We need the piece that carries the rear seat of a grab's coupler bracket above its rotator housing. Eighty a year.

Datum: the housing's top plate, on the centre line. The piece's front face is 250 mm behind the rotator axis, and the top plate runs on 30 mm behind that face. At the face the seat's underside is 290 mm up, and it rises rearward at 19 degrees. The seat is 670 mm wide. Seven M24 holes are tapped through it for the bracket's bolts; the outermost lie 255 mm to each side and open 14 mm behind the face. Two 12 mm webs meet the face 270 to 282 mm from the centre.

Two hose sleeves, 36 mm across, pass through at 60 mm to each side, 33 mm up. A grease line crosses 170 mm to one side, 110 mm up, and hands must reach the hatch in front.

When the grab is swept sideways, the seat brings 125 kN up or down and 20 kN sideways at 290 mm to each side. It works outdoors, in rain and dust.

The load arrives near the two ends and the middle has to stay open, so this is a U cut from one 20 mm S355 plate and welded in. The thickness leaves 10 mm of top plate behind it for the weld.

Each leg is 90 mm wide and stands behind a web. It carries 125,000 / 1,800 = 69 MPa directly. The sideways 20 kN bends its free 226 mm, held at both ends: 20,000 × 113 / 27,000 = 84 MPa. Together that is about 153 MPa, against a yield of 345. Right under the seat, the outermost bolt hole leaves only 68 mm of each leg's width, centred 11 mm outside the load: 125,000 / 1,360 + (20,000 × 113 + 125,000 × 11) / 15,400 = 328 MPa. Without the web's help that is only just under yield, so this joint should be tested too. The sharp corner under the seat will see more and should be tested.

The window is 490 mm wide with 25 mm corner radii. Its sill, 64 mm up, leaves 12.6 mm of plate over the sleeve holes. Those are 36.4 mm, so that the sleeves slide in before welding.

The top is cut square. It touches the sloping seat at the front and leaves a 7 mm wedge behind for weld. The two outermost bolt holes are drilled and tapped after welding, so that no weld gets into their threads.

The part in CadQuery (millimetres):

```python
"""Rear stand, drawn lying flat: x across from the centre line, y up from the housing's top plate, z forward from the rear face.

The heights among the constants, and that from under_seat, count from the ground under the standing grab; REAR_X counts from the rotator axis.
"""

import math
import cadquery as cq

UPPER_Z = 1343
UPPER_T = 20
WALL_T = 20
REAR_X = -250
STAND_HALF, STAND_WINDOW, STAND_SILL = 335, 245, 1427
TURN_SLEEVE_D = 36
TURN_SLEEVE_Y = 60
TURN_SLEEVE_Z = 1396
SLEEVE_PLAY = 0.4
DECK_Z = 1625
DECK_SLOPE = 19
DECK_T = 25
SEAT_T = 30


def cos(degrees):
    return math.cos(math.radians(degrees))


def tan(degrees):
    return math.tan(math.radians(degrees))


UPPER_TOP = UPPER_Z + UPPER_T


def under_seat(x):
    """The height of the bracket seats' underside."""
    return DECK_Z - (DECK_T + SEAT_T) / cos(DECK_SLOPE) - x * tan(DECK_SLOPE)


top, sill = under_seat(REAR_X) - UPPER_TOP, STAND_SILL - UPPER_TOP
result = (
    cq.Workplane("XY")
    .polyline([(-STAND_HALF, 0), (STAND_HALF, 0), (STAND_HALF, top), (STAND_WINDOW, top), (STAND_WINDOW, sill),
               (-STAND_WINDOW, sill), (-STAND_WINDOW, top), (-STAND_HALF, top)])
    .close()
    .extrude(WALL_T)
    .edges("|Z")
    .filter(lambda e: abs(e.Center().y - sill) < 0.1)
    .fillet(25)
    .cut(
        cq.Workplane("XY")
        .pushPoints([(y, TURN_SLEEVE_Z + SLEEVE_PLAY / 2 - UPPER_TOP) for y in (-TURN_SLEEVE_Y, TURN_SLEEVE_Y)])
        .circle((TURN_SLEEVE_D + SLEEVE_PLAY) / 2)
        .extrude(WALL_T)
    )
)
```
